A small video camera sits in the nose of a drone, between two floors 30 mm apart. One of these pieces stands on each side of it, and together they hold it at an angle set by hand.

Take the camera's tilt axis as datum. It lies 14.5 mm above the lower floor. The camera is 19 mm wide and has two M2 threads in each side: one on the axis, one 7 mm behind it when level. It must tilt from level to 30 degrees nose up and stay there by friction.

The lower floor is 4 mm thick, the upper 3 mm. Both have a slot, 3.3 mm wide and 17.3 mm long with round ends, centred 4 mm behind the axis. Keep within 20 mm ahead of the axis and 28 mm behind. The camera weighs 9 g, but the drone vibrates and lands hard. 2,000 pieces a year.

The two floors can hold the piece without any screws if it is trapped between them. I rout it from 3 mm carbon laminate (listed as phenolic laminate), with a 14 mm wide tab at top and bottom. The tabs are as long as the floors are thick, 4 and 3 mm, and the shoulders between them are 30 mm apart.

A cutter leaves a rounded corner where tab meets shoulder, which would hold the shoulder off the floor. A 2.4 mm round relief at each of the four corners prevents that.

The pivot is a 2.2 mm hole. Behind it, an arc slot of the same width runs 30 degrees downward at 7 mm radius: as the rear screw goes down, the lens goes up, and the slot's ends are the stops. Tightening both M2 screws clamps the camera. The outline is waisted at the back, with about 7 mm of material left behind the slot.

CAD program (FreeCAD, mm):

```python
"""Camera cheek. Drawn flat: x runs aft from the drone's middle, y up from the top of the lower floor; the tilt axis is at (-181, 14.5)."""

import math

import FreeCAD as App
import Part
from FreeCAD import Vector

LOWER_T = 4
DECK_T = 3
BAY_H = 30
M2_HOLE = 2.2
CHEEK_T = 3
CAMERA_Y = -181
CAMERA_H = 14.5
LOCK_R = 7
TILT = 30
CHEEK = [(-158, 0, 1), (-193, 0, 1), (-197, 15, 25), (-190, BAY_H, 1), (-162, BAY_H, 1), (-167, 16, 12)]
TAB_Y = -177
TAB_L = 14
RELIEF_D = 2.4


def arc(start, middle, end):
    return Part.Arc(start, middle, end).toShape()


def rounded(corners):
    """Edges of an open line through (x, y, corner radius), with plain ends."""
    points = [Vector(x, y, 0) for x, y, radius in corners]
    edges = []
    start = points[0]
    for i in range(1, len(corners) - 1):
        corner, radius = points[i], corners[i][2]
        back = (points[i - 1] - corner).normalize()
        ahead = (points[i + 1] - corner).normalize()
        half = back.getAngle(ahead) / 2
        setback = radius / math.tan(half)
        first = corner + back * setback
        last = corner + ahead * setback
        middle = corner + (back + ahead).normalize() * (radius / math.sin(half) - radius)
        edges += [Part.LineSegment(start, first).toShape(), arc(first, middle, last)]
        start = last
    edges.append(Part.LineSegment(start, points[-1]).toShape())
    return edges


def relief(x, y, side, into):
    """Half circle from x to x + side * RELIEF_D, bulging up (into = 1) or down (-1)."""
    return arc(
        Vector(x, y, 0),
        Vector(x + side * RELIEF_D / 2, y + into * RELIEF_D / 2, 0),
        Vector(x + side * RELIEF_D, y, 0),
    )


def around(radius, angle):
    """A point around the tilt axis."""
    a = math.radians(angle)
    return Vector(CAMERA_Y + radius * math.cos(a), CAMERA_H + radius * math.sin(a), 0)


tab_left = TAB_Y - TAB_L / 2
tab_right = TAB_Y + TAB_L / 2
left = tab_left - RELIEF_D
right = tab_right + RELIEF_D
top = BAY_H + DECK_T

# the reliefs let the tab's shoulder seat
outline = rounded([(right, 0, 0), CHEEK[0], CHEEK[5], CHEEK[4], (right, BAY_H, 0)])
outline.append(relief(right, BAY_H, -1, -1))
outline += rounded([(tab_right, BAY_H, 0), (tab_right, top, 0.5), (tab_left, top, 0.5), (tab_left, BAY_H, 0)])
outline.append(relief(tab_left, BAY_H, -1, -1))
outline += rounded([(left, BAY_H, 0), CHEEK[3], CHEEK[2], CHEEK[1], (left, 0, 0)])
outline.append(relief(left, 0, 1, 1))
outline += rounded([(tab_left, 0, 0), (tab_left, -LOWER_T, 0.5), (tab_right, -LOWER_T, 0.5), (tab_right, 0, 0)])
outline.append(relief(tab_right, 0, 1, 1))
cheek = Part.Face(Part.Wire(outline)).extrude(Vector(0, 0, CHEEK_T))

# curved slot for the tilt lock
inner = LOCK_R - M2_HOLE / 2
outer = LOCK_R + M2_HOLE / 2
low = math.radians(-TILT - 90)
low_end = around(LOCK_R, -TILT) + Vector(math.cos(low), math.sin(low), 0) * (M2_HOLE / 2)
high_end = around(LOCK_R, 0) + Vector(0, M2_HOLE / 2, 0)
swing = Part.Wire([
    arc(around(outer, -TILT), around(outer, -TILT / 2), around(outer, 0)),
    arc(around(outer, 0), high_end, around(inner, 0)),
    arc(around(inner, 0), around(inner, -TILT / 2), around(inner, -TILT)),
    arc(around(inner, -TILT), low_end, around(outer, -TILT)),
])
cheek = cheek.cut(Part.Face(swing).extrude(Vector(0, 0, CHEEK_T)))

cheek = cheek.cut(Part.makeCylinder(M2_HOLE / 2, CHEEK_T, Vector(CAMERA_Y, CAMERA_H, 0)))

result = cheek
Part.show(result)
```
